The front base of our pallet truck slides on from the front and must be held from behind, through the chassis's rear wall. I need the piece in each rear corner of the base that takes those fixings. Measure x forward from the rear wall's front face, y from the centre line, z from the floor. The rear wall is 4 mm thick, with two 10 mm holes for M8 at y 376, z 185 and 230. The base's skirt has its inner face at y 396 and its top at z 258. Below, a 4 mm wall ends at x 0, between y 376 and 380, with its top at z 160. Allow for a 1 kN forward pull on each corner. The base comes off for every drive wheel change. 400 a year.

Since only the rear is reachable, the threads must be in this piece. It is a block of 10 mm S235 plate, laser-cut to 40 × 95 mm, with two M8 holes tapped after welding, when heat can no longer spoil them. A 12 mm screw through the 4 mm wall then engages 8 mm of thread, ample for 500 N a screw and for repeated removal.

The tab stands on the lower wall's end at z 160 and lies against the skirt, so two of its edges locate it for welding and join both sheets. It ends at z 255, below the skirt's top. The holes sit on its centre line, 25 mm from either end, so the tab has no wrong way up.

CAD program (CadQuery, mm):

```python
"""Base tab. It stands on the lower wall's rear end, against the skirt.

x and z are the brief's; y = 0 is the tab's own centre line, 376 from the truck's.
"""

import cadquery as cq

HALF_WIDTH = 400
BASE_T = 4
SCANNER_Z = (92, 160)
BASE_SCREW_Y = 376
BASE_SCREW_Z = (185, 230)
PLATE = 10

half = HALF_WIDTH - BASE_T - BASE_SCREW_Y
height = sum(BASE_SCREW_Z) - 2 * SCANNER_Z[1]

tab = (
    cq.Workplane("YZ", origin=(0, 0, sum(BASE_SCREW_Z) / 2))
    .rect(2 * half, height)
    .pushPoints([(0, z - sum(BASE_SCREW_Z) / 2) for z in BASE_SCREW_Z])
    .circle(8 / 2)
    .extrude(PLATE)
)

result = tab
```
